Your part rides on the bottom axis of a stage and carries the other two. Datum: the screw's axis, and the carriage's middle along the travel, plus pointing away from the motor. Across, plus is to your left as you look that way.

Below is a long guide block, 27 wide, its top 12.5 under the axis, with four M3 threads 3.5 deep at ±10 across and at -7 and +13 along. A 12 mm screw runs right through your part. A ball nut with a 22 × 27 body enters from the motor's end; its flange, 40 across with flats 30 apart, takes M4 on a 32 circle at 0, 180, ±45 and ±135°. On top, 15 above the axis, sits a 40 × 58 bracket with M4 at ±12.5 across, -14.5 and +5.5 along, and two 3 mm dowels at (-16, -22) and (16, 22) to keep it square.

The beam's top is 23 below the axis, and length is limited to 64 mm. It bears 7.3 N m of roll, 4.2 N m of pitch and 700 N of thrust. We make 300 a year.

The awkward spot is where the guide block reaches under the nut. Two of its screws, at -7, lie in line with the nut's body. I sink those 24.5 mm from the top, so that low button heads sit beneath the nut on 3 mm of metal; they go in before the nut does. The other two, at +13, pass behind the nut's seat and take M3 × 25 screws from above.

The body is 40 × 58 × 30 mm of 6061, milled from bar, as long as the bracket and as high as the flange's flats. The groove for the block is 27.1 wide and 2.5 deep, so the block can be pushed against one flank. The nut's seat is 22.4 mm: the nut finds its own centre on the screw before four M4 clamp it. Two dowel holes, reamed for a press fit, set the bracket's angle. Black anodised.

CAD program (FreeCAD, mm):

```python
"""Base carriage. Origin on the screw's axis, at the carriage's middle: X across, Y up, Z along the travel, away from the motor.

AXIS_H, SEAT_H and BLOCK_TOP are heights above the beam's underside."""

import math
import FreeCAD as App
import Part
from FreeCAD import Vector

TAP_DRILL = {3: 2.5, 4: 3.3}
CLEAR = {2.5: 2.9, 3: 3.4, 4: 4.5}
CBORE = {2.5: 5, 3: 6, 4: 8}
DOWEL_DEPTH = 4
DOWEL_SEAT_D = 2.98
EDGE = 0.3  # broken edges and lead-ins
WIDTH = 40
AXIS_H = 43
SEAT_H = 17.5  # milled seat of the rail
BLOCK_W = 27
BLOCK_H = 13
LONG_BLOCK_HOLES = [(x, z) for x in (-10, 10) for z in (-10, 10)]
BLOCK_TOP = SEAT_H + BLOCK_H
LONG_BLOCK_SHIFT = 3  # from the carriage's middle to the block's, away from the motor
GUIDE_PLAY = 0.1  # all on one side: rail and block are pushed against the +X flanks of their seats while they are tightened
BALL_NUT_D = 22
BALL_NUT_L = 27
FLANGE_PCD = 32


def on_circle(d, angles):
    return [(d / 2 * math.cos(math.radians(a)), d / 2 * math.sin(math.radians(a))) for a in angles]


FLANGE_SCREWS = on_circle(FLANGE_PCD, (0, 45, 135, 180))
CARRIAGE_L, CARRIAGE_H = 58, 30
GROOVE_W = BLOCK_W + GUIDE_PLAY
NUT_SEAT_D, NUT_SEAT_DEPTH = BALL_NUT_D + 0.4, BALL_NUT_L + 0.5  # the nut centres itself on the screw before it is tightened
PASS_D = 14
TOOL_SQUARE, TOOL_SHIFT = 25, -2
BLOCK_SCREW_SINK = 5.5
TOOL_THREAD, TOOL_DRILL, FLANGE_THREAD, FLANGE_DRILL = 7.5, 8.7, 9.2, 10.4
LONG_BLOCK_SCREWS = [(x, z + LONG_BLOCK_SHIFT) for x, z in LONG_BLOCK_HOLES if z > 0]
SUNK_SCREWS = [(x, z + LONG_BLOCK_SHIFT) for x, z in LONG_BLOCK_HOLES if z < 0]
SUNK_SCREW_SINK = 24.5  # their heads lie below the ball nut
BRACKET_SCREWS = [(x, z) for x in (-TOOL_SQUARE / 2, TOOL_SQUARE / 2) for z in (TOOL_SHIFT - TOOL_SQUARE / 2, 5.5)]
BRACKET_DOWELS = [(s * 16, s * 22) for s in (-1, 1)]  # they hold the bracket square to the travel


def top_hole(x, z, radius, depth):
    """A cylinder from the carriage's top downwards."""
    return Part.makeCylinder(radius, depth, Vector(x, CARRIAGE_H / 2, z), Vector(0, -1, 0))


def end_hole(x, y, radius, depth):
    """A cylinder from the carriage's motor end inwards."""
    return Part.makeCylinder(radius, depth, Vector(x, y, -CARRIAGE_L / 2), Vector(0, 0, 1))


def carriage_body(tool_holes, block_screws):
    carriage = Part.makeBox(WIDTH, CARRIAGE_H, CARRIAGE_L, Vector(-WIDTH / 2, -CARRIAGE_H / 2, -CARRIAGE_L / 2))
    top_edges = [e for e in carriage.Edges if e.CenterOfMass.y > CARRIAGE_H / 2 - 1e-6]
    carriage = carriage.makeChamfer(EDGE, top_edges)
    # Groove for the guide block
    carriage = carriage.cut(Part.makeBox(
        GROOVE_W, CARRIAGE_H, CARRIAGE_L,
        Vector(BLOCK_W / 2 - GROOVE_W, BLOCK_TOP - AXIS_H - CARRIAGE_H, -CARRIAGE_L / 2)))
    # Seat of the SFU1204 nut, and four M4 for its flange
    carriage = carriage.cut(end_hole(0, 0, PASS_D / 2, CARRIAGE_L))
    carriage = carriage.cut(end_hole(0, 0, NUT_SEAT_D / 2, NUT_SEAT_DEPTH))
    carriage = carriage.cut(Part.makeCone(NUT_SEAT_D / 2 + EDGE, NUT_SEAT_D / 2, EDGE, Vector(0, 0, -CARRIAGE_L / 2)))
    for x, y in FLANGE_SCREWS:
        carriage = carriage.cut(end_hole(x, y, 2, FLANGE_THREAD))
        carriage = carriage.cut(end_hole(x, y, TAP_DRILL[4] / 2, FLANGE_DRILL))
    # Top: four M4 for the bracket, and the block's two long screws
    for x, z in tool_holes:
        carriage = carriage.cut(top_hole(x, z, 2, TOOL_THREAD))
        carriage = carriage.cut(top_hole(x, z, TAP_DRILL[4] / 2, TOOL_DRILL))
    for x, z in block_screws:
        carriage = carriage.cut(top_hole(x, z, CBORE[3] / 2, BLOCK_SCREW_SINK))
        carriage = carriage.cut(top_hole(x, z, CLEAR[3] / 2, CARRIAGE_H))
    return carriage


carriage = carriage_body(BRACKET_SCREWS, LONG_BLOCK_SCREWS)
for x, z in SUNK_SCREWS:
    carriage = carriage.cut(top_hole(x, z, CBORE[3] / 2, SUNK_SCREW_SINK))
    carriage = carriage.cut(top_hole(x, z, CLEAR[3] / 2, CARRIAGE_H))
for x, z in BRACKET_DOWELS:
    carriage = carriage.cut(top_hole(x, z, DOWEL_SEAT_D / 2, DOWEL_DEPTH))

result = carriage.removeSplitter()
Part.show(result)
```
